On a robot's forearm a corrugated air conduit, 21 mm across, must be held so that it can't slide when the elbow pulls at it with a few tens of newtons. It lies half sunk in a plastic holder, whose flat top is level with the conduit's axis and measures 40 mm across by 26 mm along. That top has two pilot holes, 2.3 mm wide and 11 mm deep, 15 mm to either side of the axis. The missing piece closes over the conduit's upper half. It should come off with a screwdriver for hose changes and have no sharp lengthwise edges at the top, as people work beside the arm. We need 600 a year.

To stop sliding, the clip has to squeeze. Its half bore has the conduit's radius of 10.5 mm but is set 0.6 mm low, so it is only 9.9 mm deep, and the screws press the corrugations by that much.

The clip covers the holder's top, 40 x 26 mm, and is 15 mm high, which leaves 5.1 mm over the conduit. Its upper edges along the sides are rounded by 5 mm for the people nearby.

Two 2.9 x 16 mm tapping screws suit the 2.3 mm pilot holes. Their heads sit in 6.4 mm counterbores on ears 7 mm thick, so 9 mm of thread enters the holder and 2 mm of the hole stays free. Sunk heads also leave nothing to snag a sleeve.

PA12 has the toughness to stay squeezed without cracking. Printing from powder makes 600 a year without a mould.

The model, in FreeCAD:

```python
"""Conduit clip."""

import math
import FreeCAD as App
import Part
from FreeCAD import Vector

CLEAR = {2.5: 2.9, 3: 3.4, 4: 4.5, 5: 5.5, 6: 6.6, 8: 9, 10: 11}
CONDUIT = 21
SADDLE_L = 26
SADDLE_W = 40
CLIP_H = 15
CLIP_SCREW_Y = 15
CLIP_EAR = 7
CLIP_GRIP = 0.6
DOWN = Vector(0, 0, -1)


def drill(part, places, d, depth):
    return part.cut([Part.makeCylinder(d / 2, depth, place, DOWN) for place in places])


def clip_screws(z):
    return [Vector(0, side * CLIP_SCREW_Y, z) for side in (-1, 1)]


def make_conduit_clip():
    def point(y, z):
        return Vector(-SADDLE_L / 2, y, z)

    w = SADDLE_W / 2
    r = 5
    k = r * (1 - math.sqrt(0.5))
    bore = CONDUIT / 2
    mouth = math.sqrt(bore**2 - CLIP_GRIP**2)
    profile = Part.Wire([
        Part.LineSegment(point(mouth, 0), point(w, 0)).toShape(),
        Part.LineSegment(point(w, 0), point(w, CLIP_H - r)).toShape(),
        Part.Arc(point(w, CLIP_H - r), point(w - k, CLIP_H - k), point(w - r, CLIP_H)).toShape(),
        Part.LineSegment(point(w - r, CLIP_H), point(r - w, CLIP_H)).toShape(),
        Part.Arc(point(r - w, CLIP_H), point(k - w, CLIP_H - k), point(-w, CLIP_H - r)).toShape(),
        Part.LineSegment(point(-w, CLIP_H - r), point(-w, 0)).toShape(),
        Part.LineSegment(point(-w, 0), point(-mouth, 0)).toShape(),
        # shallower than the conduit, which it squeezes
        Part.Arc(point(-mouth, 0), point(0, bore - CLIP_GRIP), point(mouth, 0)).toShape(),
    ])
    clip = Part.Face(profile).extrude(Vector(SADDLE_L, 0, 0))
    clip = drill(clip, clip_screws(CLIP_H), CLEAR[3], CLIP_H)
    clip = drill(clip, clip_screws(CLIP_H), 6.4, CLIP_H - CLIP_EAR)
    return clip.removeSplitter()


result = make_conduit_clip()
Part.show(result)
```
